- Closes the underside of the plastic guard round a drone's motor mount, and lets cooling air in.
- Datum: rotor axis where it crosses the arm tube; x outward along the arm, z up.
- Guard: lower rim at z = -41, inner walls at y = ±74.5 there, leaning inward 2.2° as they rise; the outboard end's inner face is at x = 72.5. The rim steps up inboard of x = -60. Four ribs inside, one on each side wall at x = -22 and two on the outboard end at y = ±27, begin at z = -39.5; the plate's upper face seats against them, which keeps it from tilting about its two screws.
- One M4 screw comes through each side wall at x = 0, z = 3.
- At the rear motors a spray nozzle hangs below on four M4 screws at x = -22 and 27, y = ±39. Its flange covers y = ±45. The screws go up into 8 mm hexagon pillars from the motor mount, which end on the plate's upper face and carry the nozzle. An 8 mm hose passes at (38, 0) and a 5 mm lead at (0, 0).
- It bears rotor vibration, spray and washing.
- 1,600 a year, one piece for front and rear.

This is a flat cover with two fixing points, so I cut it by laser from 1.5 mm 5052 and bend two tabs. No dedicated tool is needed, and the front and rear motors share it.

The tabs are 24 mm wide and bent 92.2°, so they lie flat on the leaning guard walls. Each holds a clinched M4 nut, because nobody can reach inside once the plate is in.

Four air slots, 54 x 6 mm, lie between y = 48 and 64 on both sides. There the nozzle's flange can't cover them. Four 4.5 mm holes pass the nozzle's screws, and two 12 mm holes take grommets for the hose and the lead.

The model, in FreeCAD:

```python
"""Belly plate."""

import math

import FreeCAD as App
import Part
from FreeCAD import Vector

SIDES = (1, -1)
CLEAR = {3: 3.4, 4: 4.5, 5: 5.5, 6: 6.6, 8: 9}


def sin(degrees):
    return math.sin(math.radians(degrees))


def cos(degrees):
    return math.cos(math.radians(degrees))


def across_y(half):
    return half + [(x, -y) for x, y in reversed(half) if y]


def slot(x0, x1, y, width, z, height):
    """A round-ended slot along x."""
    r = width / 2
    a, b = Vector(x0 + r, y - r, z), Vector(x1 - r, y - r, z)
    c, d = Vector(x1 - r, y + r, z), Vector(x0 + r, y + r, z)
    wire = Part.Wire([
        Part.LineSegment(a, b).toShape(),
        Part.Arc(b, Vector(x1, y, z), c).toShape(),
        Part.LineSegment(c, d).toShape(),
        Part.Arc(d, Vector(x0, y, z), a).toShape(),
    ])
    return Part.Face(wire).extrude(Vector(0, 0, height))


CLINCH = {3: (4.2, 6.3, 1.5), 4: (5.4, 7.9, 2)}  # self-clinching nuts: shank, body, height

GUARD_W = 77
GUARD_LOW = -41
GUARD_WALL = 2.5
GUARD_DRAFT = 2.2
PILLARS = [(x, s * 39) for x in (-22, 27) for s in SIDES]  # they carry the nozzle under a rear motor
BELLY_T = 1.5
BEND_INNER = BELLY_T
BEND_OUTER = 2 * BELLY_T
BEND_ANGLE = 90 + GUARD_DRAFT
TAB_W = 24
TAB_L = 50
HOSE_X = 38
GROMMET_D = 12
BELLY_WAYS = [(0, 0), (HOSE_X, 0)]
# the bend starts here, so that the tab's outer face lies on the guard's drafted inner wall
BELLY_EDGE = GUARD_W - (GUARD_WALL + BEND_OUTER + BEND_OUTER * sin(GUARD_DRAFT)) / cos(GUARD_DRAFT)


def on_bend(radius, angle):
    """A point of the bend, at the tab's low x side."""
    return Vector(-TAB_W / 2,
                  BELLY_EDGE + radius * sin(angle),
                  GUARD_LOW + BEND_OUTER - radius * cos(angle))


def belly_tab():
    """The bend and the tab at the +y side."""
    up = Vector(0, cos(BEND_ANGLE), sin(BEND_ANGLE))
    inward = Vector(0, -sin(BEND_ANGLE), cos(BEND_ANGLE))
    outer = [on_bend(BEND_OUTER, a) for a in (0, BEND_ANGLE / 2, BEND_ANGLE)]
    inner = [on_bend(BEND_INNER, a) for a in (BEND_ANGLE, BEND_ANGLE / 2, 0)]
    outer_top = outer[2] + up * TAB_L
    inner_top = inner[0] + up * TAB_L
    profile = Part.Wire([
        Part.Arc(*outer).toShape(),
        Part.LineSegment(outer[2], outer_top).toShape(),
        Part.LineSegment(outer_top, inner_top).toShape(),
        Part.LineSegment(inner_top, inner[0]).toShape(),
        Part.Arc(*inner).toShape(),
        Part.LineSegment(inner[2], outer[0]).toShape(),
    ])
    tab = Part.Face(profile).extrude(Vector(TAB_W, 0, 0))
    corners = [e for e in tab.Edges
               if e.CenterOfMass.z > outer_top.z - 1 and abs(e.Length - BELLY_T) < 0.01]
    tab = tab.makeFillet(5, corners)
    nut = outer[2] + Vector(12, 0, 0) + up * 41 - inward * 0.1
    return tab.cut(Part.makeCylinder(CLINCH[4][0] / 2, BELLY_T + 0.2, nut, inward))


corners = [Vector(x, y, GUARD_LOW) for x, y in
           across_y([(71.8, 37.5), (38.5, BELLY_EDGE), (-30, BELLY_EDGE), (-56, 58)])]
plate = Part.Face(Part.makePolygon(corners + corners[:1])).extrude(Vector(0, 0, BELLY_T))
plate = plate.makeFillet(8, [e for e in plate.Edges
                             if e.BoundBox.ZLength > 1 and e.CenterOfMass.x > -40])
plate = plate.makeFillet(4, [e for e in plate.Edges
                             if e.BoundBox.ZLength > 1 and e.CenterOfMass.x < -50])

holes = [(*p, CLEAR[4]) for p in PILLARS] + [(*p, GROMMET_D) for p in BELLY_WAYS]
cutters = [Part.makeCylinder(d / 2, BELLY_T + 0.2, Vector(x, y, GUARD_LOW - 0.1)) for x, y, d in holes]
cutters += [slot(-24, 30, s * y, 6, GUARD_LOW - 0.1, BELLY_T + 0.2) for s in SIDES for y in (51, 61)]
for cutter in cutters:
    plate = plate.cut(cutter)

tab = belly_tab()
other_tab = tab.rotated(Vector(0, 0, 0), Vector(0, 0, 1), 180)

result = plate.multiFuse([tab, other_tab]).removeSplitter()
Part.show(result)
```
